- Presses a rubber cable grommet against a flat pad on a robot's cast frame, where the harness enters the electronics pocket.
- Datum: the grommet's centre.
- Grommet flange: 84 mm square with 8 mm corners, 6 mm thick, to be squeezed to 5.
- Four steel sleeves, 8 mm outside and 5 mm long, stand in the flange at ±33, ±33 mm, each round an M5 screw into the pad.
- Cables fan out of a potted well, 46 mm across at its mouth, and leave through this piece.
- The pad ends 43 mm from the centre on its nearest side.
- Slurry splash and dust; made 1,500 times a year.

The rubber seals only if its whole flange is pressed evenly, so the plate has the flange's own outline, 84 mm square with 8 mm corners. It stays 1 mm inside the nearest edge of the pad.

Mild steel 3 mm thick bridges the 66 mm between screws. The sleeves stop it at 5 mm, so tightening the screws further does not crush the rubber. The four 5.5 mm holes are smaller than the 8 mm sleeves, which therefore bear on the plate.

The middle hole is 50 mm, 2 mm clear of the well all round, so the cables do not rest on a steel edge. The piece is laser-cut flat, tumbled to break its edges, and zinc-plated against the splash.

The part in build123d (millimetres):

```python
"""Grommet plate."""

import math
from dataclasses import dataclass
from build123d import *

CENTRE = (0, 0)
STOCK = 3  # on the machined faces of castings
LEAD_IN = 1
PITCH = {3: 0.5, 4: 0.7, 5: 0.8, 6: 1, 8: 1.25, 10: 1.5, 12: 1.75, 16: 2, 20: 2.5, 24: 3}
G_QUARTER, G_HALF = 13.157, 20.955  # ISO 228 pipe threads
PITCH |= {G_QUARTER: 1.337, G_HALF: 1.814}
TAP_DRILL = {3: 2.5, 4: 3.3, 5: 4.2, 6: 5, 8: 6.8, 10: 8.5, 12: 10.2, 16: 14, 20: 17.5, 24: 21, G_QUARTER: 11.8, G_HALF: 19}
CLEARANCE = {3: 3.4, 4: 4.5, 5: 5.5, 6: 6.6, 8: 9, 10: 11, 12: 13.5, 16: 17.5, 20: 22, 24: 25}
CLINCH = {4: (5.4, 7.9, 2), 5: (6.4, 8.7, 2), 6: (8.7, 11, 4)}  # self-clinching nuts: shank, body, height
HEAD = {3: 5.5, 4: 7, 5: 8.5, 6: 10, 8: 13, 10: 16, 12: 18, 16: 24, 20: 30, 24: 46, G_QUARTER: 18, G_HALF: 26}


def polar(r, angle, centre=CENTRE):
    return (centre[0] + r * math.cos(math.radians(angle)), centre[1] + r * math.sin(math.radians(angle)))


def spot(axis, u, v, level):
    return Vector(*{"x": (level, u, v), "y": (u, level, v), "z": (u, v, level)}[axis[-1]])


def sign(face):
    return -1 if face[0] == "-" else 1


def normal(face):
    return spot(face, 0, 0, sign(face))


def on(face, centre, level, turn=0):
    """The place of a piece whose Z stands on that face."""
    return Plane(spot(face, *centre, level), spot(face, *polar(1, turn), 0), normal(face)).location


def grid(us, vs):
    return [(u, v) for u in us for v in vs]


def rect(u0, u1, v0, v1, r=0):
    return [(u0, v0, r), (u1, v0, r), (u1, v1, r), (u0, v1, r)]


def square(side, r=0, centre=CENTRE):
    return rect(centre[0] - side / 2, centre[0] + side / 2, centre[1] - side / 2, centre[1] + side / 2, r)


def swung(corners, angle, centre=CENTRE):
    return [(*polar(c[1], angle + 90, polar(c[0], angle, centre)), *c[2:]) for c in corners]


def legs(corners):
    """Each corner with its radius and the unit ways in and out of it."""
    points = [Vector(*c[:2]) for c in corners]
    return [(p, (*c, 0)[2], (p - points[k - 1]).normalized(), (points[(k + 1) % len(points)] - p).normalized()) for k, (p, c) in enumerate(zip(points, corners))]


def inset(corners, by):
    """The outline that runs so far inside this one."""
    hand = math.copysign(1, sum(a[0] * b[1] - a[1] * b[0] for a, b in zip(corners, corners[1:] + corners[:1])))
    inner = []
    for p, r, a, b in legs(corners):
        q = p + Vector(-a.Y - b.Y, a.X + b.X) * (hand * by / (1 + a.dot(b)))
        inner.append((q.X, q.Y, r and max(r - by * math.copysign(1, hand * a.cross(b).Z), 1)))
    return inner


def bends(corners):
    """Start, middle and end of the arc at each corner."""
    arcs = []
    for p, r, a, b in legs(corners):
        half = math.acos(max(-1, min(1, a.dot(b)))) / 2
        arcs.append((p - a * r * math.tan(half), p + (b - a).normalized() * r * (1 / math.cos(half) - 1), p + b * r * math.tan(half)) if r else (p, p, p))
    return arcs


def sketch(corners, place):
    arcs, lines = [[place(p.X, p.Y) for p in arc] for arc in bends(corners)], []
    for arc, following in zip(arcs, arcs[1:] + arcs[:1]):
        if (arc[2] - arc[0]).length > 1e-6:
            lines.append(Edge.make_three_point_arc(*arc))
        if (following[0] - arc[2]).length > 1e-6:
            lines.append(Edge.make_line(arc[2], following[0]))
    return Face(Wire(lines))


def outline(axis, corners, level):
    return sketch(corners, lambda u, v: spot(axis, u, v, level))


CUT = Mode.SUBTRACT
ASIDE = Mode.PRIVATE


def merge(solid, mode, blend):
    if mode != ASIDE:
        add(solid, mode=mode)
    if blend:
        fillet(edges(Select.NEW), blend)
    return solid


def pad(axis, corners, start, end, edge=(0, 0), draft=0, blend=0, mode=Mode.ADD):
    """An extrusion that narrows by its draft from start to end, with the edges at each end rounded (chamfered, if negative) and a blend where it meets the part."""
    if draft:
        tip = inset(corners, abs(end - start) * math.tan(math.radians(draft)))
        solid = loft([outline(axis, corners, start), outline(axis, tip, end)], ruled=True, mode=ASIDE).solid()
    else:
        solid = extrude(outline(axis, corners, start), end - start, dir=normal(axis[-1]), mode=ASIDE).solid()
    for level, radius in zip((start, end), edge):
        if radius:
            rim = [e for e in solid.edges() if abs(e.center().dot(normal(axis[-1])) - level) < 1e-4]
            solid = solid.fillet(radius, rim) if radius > 0 else solid.chamfer(-radius, None, rim)
    return merge(solid, mode, blend)


def turned(axis, profile, centre=CENTRE, blend=0, mode=Mode.ADD):
    """A revolve of corners (radius, level) about the axis through centre."""
    half = sketch(profile, lambda r, level: spot(axis, centre[0], centre[1] - r, level))
    return merge(revolve(half, Axis(spot(axis, *centre, 0), normal(axis[-1])), mode=ASIDE).solid(), mode, blend)


def rod(d, start, end, bore=0):
    return [(bore / 2, start), (d / 2, start), (d / 2, end), (bore / 2, end)]


@dataclass
class Holes:
    """Holes that enter a face at a level: "drill", "flat" (a counterbore or spot face), "tap" or "ream"."""
    face: str
    level: float
    spots: list
    d: float
    depth: float
    kind: str = "drill"

    @property
    def pilot(self):
        """The drill's diameter and its depth to the shoulder."""
        if self.kind == "tap":
            return TAP_DRILL[self.d], self.depth + 2 * PITCH[self.d]
        return (self.d - (0.2 if self.d <= 13 else 0.5), self.depth + 0.5) if self.kind == "ream" else (self.d, self.depth)

    def tools(self):
        d, deep = self.pilot
        profile = [(0, -1), (self.d / 2, -1), (self.d / 2, self.depth)] + ([(d / 2, self.depth), (d / 2, deep)] if d < self.d else [])
        profile.append((0, deep if self.kind == "flat" else deep + 0.3 * d))
        hole = turned(self.face, [(r, self.level - sign(self.face) * h) for r, h in profile], mode=ASIDE)
        return [hole.moved(Pos(spot(self.face, *s, 0))) for s in self.spots]

    def threads(self):
        return [{"male": False, "d": self.d, "pitch": PITCH[self.d], "from": list(spot(self.face, *s, self.level)),
                 "to": list(spot(self.face, *s, self.level - sign(self.face) * self.depth))} for s in self.spots]


@dataclass
class Seat:
    """A bore from its mouth down to a floor, with a lead-in; without a mouth, a round machined face. Inside core the casting is open."""
    face: str
    centre: tuple
    d: float
    floor: float
    mouth: float = None
    core: float = 0
    lead_in: bool = True

    def tools(self):
        r, s = self.d / 2, sign(self.face)
        if self.mouth is None:
            profile = rod(self.d, self.floor, self.floor + s * (STOCK + 1), self.core)
        elif not self.lead_in:
            profile = rod(self.d, self.floor, self.mouth + s)
        else:
            profile = [(0, self.floor), (r, self.floor), (r, self.mouth - s * LEAD_IN), (r + 2 * LEAD_IN, self.mouth + s * LEAD_IN), (0, self.mouth + s * LEAD_IN)]
        return [turned(self.face, profile, self.centre, mode=ASIDE)]


@dataclass
class Flat:
    """A machined face: a band of that width along the corners, and so many laps further in."""
    face: str
    corners: list
    level: float
    width: float = 50
    laps: int = 1

    def tools(self):
        return [pad(self.face, inset(self.corners, -self.width / 2), self.level, self.level + sign(self.face) * (STOCK + 1), mode=ASIDE)]


@dataclass
class BackFaces:
    """Screw seats behind a flange, cut from its rim by a disc cutter that stops at the spots; with a lap, it enters through a bore and goes round a circle of that radius."""
    face: str
    level: float
    spots: list
    d: float
    width: float
    lap: float = 0

    def tools(self):
        return [turned(self.face, rod(self.d + 2 * self.lap, self.level, self.level - sign(self.face) * self.width), s, mode=ASIDE) for s in self.spots]


@dataclass
class RingLeads:
    """Cones in the mouths of holes of diameter d, over which an O-ring slides in (ISO 3601-2)."""
    face: str
    level: float
    spots: list
    d: float
    length: float = 1.5
    angle: float = 20

    def radius(self, depth):
        return self.d / 2 + (self.length - depth) * math.tan(math.radians(self.angle))

    def tools(self):
        ends = (-1, self.length + 1)
        profile = [(0, ends[0]), *[(self.radius(h), h) for h in ends], (0, ends[1])]
        return [turned(self.face, [(r, self.level - sign(self.face) * h) for r, h in profile], s, mode=ASIDE) for s in self.spots]


def machine(*cuts):
    """Faces and seats first, then the holes."""
    for kind in (Flat, Seat, BackFaces, Holes, RingLeads):
        if tools := [tool for cut in cuts if isinstance(cut, kind) for tool in cut.tools()]:
            add(tools, mode=CUT)


@dataclass
class Screws:
    """A set of screws whose heads look along face and bear at seat; their thread begins at joint. sink: the depth of the counterbores."""
    face: str
    seat: float
    joint: float
    spots: list
    d: float
    length: float
    sink: float = 0
    kind: str = "ISO4762"

    @property
    def sunk(self):
        return [Holes(self.face, self.seat + sign(self.face) * self.sink, self.spots, math.ceil(HEAD[self.d] + 1.5), self.sink, "flat")] if self.sink else []

    def holes(self, start, end):
        return Holes(self.face, start, self.spots, CLEARANCE[self.d], abs(end - start) + 0.5)

    @property
    def through(self):
        return self.sunk + [self.holes(self.seat, self.joint)]

    @property
    def tapped(self):
        return Holes(self.face, self.joint, self.spots, self.d, math.ceil(self.length - abs(self.seat - self.joint) + 2 * PITCH[self.d]), "tap")

    @property
    def places(self):
        return [on(self.face, s, self.seat) for s in self.spots]

    def clinched(self, t):
        """The holes for their clinch nuts, in sheet of that thickness."""
        return Holes(self.face, self.joint, self.spots, CLINCH[self.d][0], t + 0.5)


def make_plate(corners, t, *holes, windows=(), edge=0):
    with BuildPart() as plate:
        pad("z", corners, 0, t, edge=(-edge, -edge))
        for window in windows:
            pad("z", window, -1, t + 1, mode=CUT)
        machine(*holes)
    return plate.part


GROMMET_AT = (107, 539)
GROMMET_PAD = 92
GROMMET_FLANGE = square(84, 8)
GROMMET_SET = 5
GROMMET_PLATE_T = 3
GROMMET_FIXING = grid((-33, 33), (-33, 33))
GROMMET_SCREWS = Screws("-x", GROMMET_PAD - GROMMET_SET - GROMMET_PLATE_T, GROMMET_PAD, swung(GROMMET_FIXING, 0, GROMMET_AT), 5, 20)
GROMMET_PLATE_HOLES = [Holes("+z", GROMMET_PLATE_T, spots, d, GROMMET_PLATE_T) for spots, d in ((GROMMET_FIXING, CLEARANCE[GROMMET_SCREWS.d]), ([CENTRE], 50))]

result = make_plate(GROMMET_FLANGE, GROMMET_PLATE_T, *GROMMET_PLATE_HOLES)
```
